A tall glass condenser is steadied near its top by a rubber strap, and this part holds the strap. All heights are from the middle of its holder, a block 16 mm high with a 10.2 mm hole and an M5 set screw. The strap's eye, 9.6 mm in bore, grips between 220 and 245 mm, and a rubber sleeve of the same bore sits between 96 and 205 mm. When the head is tilted the condenser pulls sideways at the strap with up to 10 N, and should move less than 1 mm for it. Should the set screw loosen, the part must not pull out upward; an M6 nut and an 18 mm washer are available for that. Yearly quantity 2,000, in a room with solvent vapour.

Stiffness decides here. The strap's middle is 224 mm above the holder's top face. At 10 mm diameter, 10 N moves it 10 × 224³ / (3 × 193,000 × 491) = 0.4 mm. A 6 mm rod would move about 3 mm. The stress at the holder is only 2,240 / 98 = 23 MPa.

Ten millimetres also fits the holder's hole and stretches both rubber bores by 0.4 mm, so strap and sleeve stay where they are put.

The rod is turned from stainless 303 bar, 285 mm long. The top ends 256 mm above the datum, 11 mm beyond the strap, with a chamfer that lets the rubber slide on. The lower end is cut down to an M6 thread with a relief at its shoulder, 19 mm below the datum. Nut and washer seat against that shoulder, and the washer cannot pass the holder's hole. The 11 mm between them and the holder leaves some height adjustment.

CAD program (OpenSCAD, mm):

```openscad
// Support rod. Heights here are from the bench; the middle of the holder is at z = 298.

$fn = 96;

ROD_D = 10;
ROD_Z = 279;
ROD_TOP = 554;

ROD = [
    [0, ROD_Z - 10],
    [2.3, ROD_Z - 10],
    [3, ROD_Z - 9.3],
    [3, ROD_Z - 1.6],
    [2.3, ROD_Z - 1.6],
    [2.3, ROD_Z],
    [ROD_D / 2, ROD_Z],
    [ROD_D / 2, ROD_TOP - 0.7],
    [4.3, ROD_TOP],
    [0, ROD_TOP]
];

rotate_extrude()
    polygon(ROD);
```
